- Moving part of a valve that lets a pump circulate freely when the user's gun is shut. It must open near 190 bar, then stay open at low pressure.
- Datum: the flat floor of a 12 mm reamed brass bore, with a 2.8 mm jet in its centre. Pump pressure arrives through the jet.
- Two 1.5 mm exits, centred 2.5 mm from the floor, must never be covered. Nor may two 4 mm vents centred 16 mm from it.
- A spring, 10.8 mm outside and 7.2 mm inside, stands on a flat stop 27.7 mm from the floor. It is 17.8 mm long with the valve shut and then pushes with 116 N; its rate is 26 N/mm.
- The valve opens 1.2 mm and must stop there without crushing the spring.
- Fresh water up to 62 °C; 50,000 a year.

Two areas do the work. Shut, only the 2.8 mm jet acts: 116 N / 6.16 mm² = 18.8 MPa, or 188 bar. Open, water dammed by the exits acts on the whole 11.96 mm guide, where 13 bar balances the spring at full lift.

The nose is a 90° cone, 6 mm down to 1 mm, which centres itself on the jet's edge. At 1.2 mm lift it opens about 5.9 mm², almost the jet's own area. Behind it, a 6 mm neck keeps the guide 4.9 mm off the floor, clear of the exits.

The guide is 5 mm long with 0.04 mm of clearance, and its rear face seats the spring. A 6.5 mm stem, 16.6 mm long, runs inside the spring and meets the stop after 1.2 mm.

It is turned from 303 stainless. Cone and guide are cut in one holding, because a cone off the guide's axis would leak.

The model, in CadQuery:

```python
"""Unloader piston, nose up: Z starts at the stem's free end; with the valve shut, the floor of the brass bore is at Z = 26.5."""

import cadquery as cq

# (diameter, length) of each step from the bottom up; the last one tapers
UNLOADER_PISTON = [(6.5, 16.6), (11.96, 5), (6, 3.3), ((6, 1), 2.5)]
edge = 0.4

(stem, stem_length), (head, head_length), (neck, neck_length), ((_, tip), tip_length) = UNLOADER_PISTON
head_start = stem_length
head_end = head_start + head_length
neck_end = head_end + neck_length
top = neck_end + tip_length

# A half section (radius, z) revolved about Z.
result = (
    cq.Workplane("XZ")
    .polyline([
        (0, 0),
        (stem / 2 - edge, 0),
        (stem / 2, edge),
        (stem / 2, head_start),
        (head / 2 - edge, head_start),
        (head / 2, head_start + edge),
        (head / 2, head_end - edge),
        (head / 2 - edge, head_end),
        (neck / 2, head_end),
        (neck / 2, neck_end),
        (tip / 2, top),
        (0, top),
    ])
    .close()
    .revolve(360, (0, 0, 0), (0, 1, 0))
)
```
